We need 60 side plates a year for the swinging post of a rock breaker; two of them, 420 mm apart, hold the pin on which the boom pivots. From the corner where the post's rear plane meets the top of its floor plate, the pin is 130 mm forward and 910 mm up, in a welded boss with a 150 mm spigot; cross plates between the sides lie at 0 to 30 mm and 395 to 420 mm forward, and two lids start 250 and 550 mm up. Two tongues behind the post, centred 10 mm below and 640 mm above that corner, carry it on its swing pins. The boom pulls each plate forward with up to 285 kN at the pin, and the lift cylinder reacts 716 mm lower, outdoors or underground in wet grit.

The pin's pull bends the post forward, so the plate is 430 mm deep over its lower part and narrows only toward the pin. It is flame cut from 40 mm S355 and welded to floor, cross plates and lids.

The upper tongue holds the post 270 mm below the pin, and there the moment peaks at 285 × 0.270 = 77 kN·m per side. If the plate took it alone, it would see 77 × 10⁶ / (40 × 430² / 6) = 62 MPa. The rear cross plate acts as a flange there and brings that down.

Round the pin the rear edge has a radius of 130 mm, while the sloping front edge stays 160 mm from the pin's centre, because the boom pulls that way. Shearing out through the front gives 285,000 / (2 × 85 × 40) = 42 MPa.

The hole is 150.4 mm, which leaves the boss's spigot 0.4 mm for fitting up. Outer corners are rounded by 70 and 80 mm.

The model, in FreeCAD:

```python
"""Post side. x runs forward from the post's swing axis and y up; the corner that the brief measures from lies at (370, 150)."""

import math
import FreeCAD as App
import Part
from FreeCAD import Vector

Z = Vector(0, 0, 1)
FOOT_PIN = (500, 1060)
MAIN = 100
LINK = 80
SPIGOT = {MAIN: 150, LINK: 130}
FIT_UP = 0.4  # room round what is welded into a hole; the fitter dresses the cut edge until it goes in
POST_BACK = 370
POST_FRONT = 800
POST_T = 40
FLOOR_Y = 90
FLOOR_T = 60
POST_Y = FLOOR_Y + FLOOR_T


def eye(centre, r):
    return (*centre, r, "eye")


def outline(nodes):
    """A face, anticlockwise round corners (x, y), rounded corners (x, y, r) and eyes."""
    spots, radii = [Vector(n[0], n[1], 0) for n in nodes], [n[2] if len(n) == 4 else 0 for n in nodes]
    runs = []
    for k, a in enumerate(spots):
        b, ra, rb = spots[(k + 1) % len(nodes)], radii[k], radii[(k + 1) % len(nodes)]
        span = b - a
        turn = App.Rotation(Z, math.degrees(math.asin((ra - rb) / span.Length)))
        way = turn.multVec(span * (1 / span.Length))
        runs.append([a + way.cross(Z) * ra, b + way.cross(Z) * rb, way])
    for k, node in enumerate(nodes):
        before, after = runs[k - 1], runs[k]
        if len(node) == 3:
            back = node[2] * math.tan(before[2].getAngle(after[2]) / 2)
            before[1], after[0] = before[1] - before[2] * back, after[0] + after[2] * back
    edges = []
    for k, node in enumerate(nodes):
        before, after = runs[k - 1], runs[k]
        if len(node) > 2:
            start, end = before[1], after[0]
            bulge = math.tan(before[2].getAngle(after[2]) / 4) / 2
            middle = (start + end) * 0.5 + (end - start).cross(Z) * bulge
            edges.append(Part.Arc(start, middle, end).toShape())
        edges.append(Part.LineSegment(after[0], after[1]).toShape())
    return Part.Face(Part.Wire(edges))


def plate(nodes, t, holes=()):
    piece = outline(nodes).extrude(Z * t)
    for centre, d in holes:
        piece = piece.cut(Part.makeCylinder(d / 2, t + 2, Vector(*centre, -1)))
    return piece


def make_post_side():
    nodes = [(POST_BACK, POST_Y), (POST_FRONT, POST_Y), (POST_FRONT, 870, 80), (575, 1245, 70), eye(FOOT_PIN, FOOT_PIN[0] - POST_BACK)]
    return plate(nodes, POST_T, [(FOOT_PIN, SPIGOT[MAIN] + FIT_UP)])


result = make_post_side()
Part.show(result)
```
